To print clean lines, an inkjet head must be turned until its nozzle rows are square to its path, by up to 0.3 degrees either way, and then stay there. It swings on a pin, and its flange, 4 mm thick, lies on an aluminium plate. This part bears on the flange's side edge, 66 mm from the pin, and sets the angle. An M3 thread in the plate, 3.8 mm outside that edge in the middle position, holds the part. A sheet hood stands 9.4 mm beyond the thread's axis. The user presses the head against the part by hand while setting it, with the hood off, and then locks everything; forces stay under 20 N. One is fitted to each of 200 printers a year.

A turn of 0.3 degrees at 66 mm is 0.35 mm of movement, too fine to set by pushing. An eccentric gives it over half a turn of a spanner. With the hole 0.4 mm off centre, the edge would move 0.4 mm each way, or 0.35 degrees. But the 3.2 mm hole has 0.1 mm of play on each side of the M3 screw, and the head, pressed against the cam, pushes it back by that much. That would leave only 0.4 - 0.1 = 0.3 mm toward the head, or 0.26 degrees, and miss the 0.3 degrees needed. The hole is therefore 0.6 mm off centre: the cam moves the edge 0.6 - 0.1 = 0.5 mm toward the head, or 0.43 degrees, and gives way by more than that on the other side.

The round part is 7.6 mm across, so in the middle position it just touches the edge. It is 4.5 mm long and leaves the hexagon 0.5 mm above the 4 mm flange, free to turn over it. At the thinnest place, 3.8 - 1.6 - 0.6 = 1.6 mm of wall remains.

The hexagon is 8 mm across flats and 5.5 mm high, enough for a common spanner, and its corners stay over 4 mm clear of the hood. An M3 screw through the 3.2 mm hole clamps the cam to the plate.

Free-cutting hexagon bar needs only turning at one end. The hole is then drilled off centre in a jig, and the piece is zinc-plated.

The model, in CadQuery:

```python
"""Skew cam, drawn upside down: the hexagon's outer face is z = 0, and the round end at z = 10 lies on the plate."""

import math

import cadquery as cq

CAM_D, CAM_HEX, CAM_L, CAM_SEAT, CAM_BORE, CAM_THROW = 7.6, 8, 10, 4.5, 3.2, 0.6  # the screw's play takes 0.1 of the throw

cam = (
    cq.Workplane("XY")
    .polygon(6, CAM_HEX / math.cos(math.pi / 6))
    .extrude(CAM_L - CAM_SEAT)
    .faces(">Z")
    .workplane()
    .circle(CAM_D / 2)
    .extrude(CAM_SEAT)
    .faces(">Z")
    .edges()
    .chamfer(0.3)
    .faces(">Z")
    .workplane()
    .pushPoints([(0, CAM_THROW)])
    .hole(CAM_BORE)
)

result = cam
```
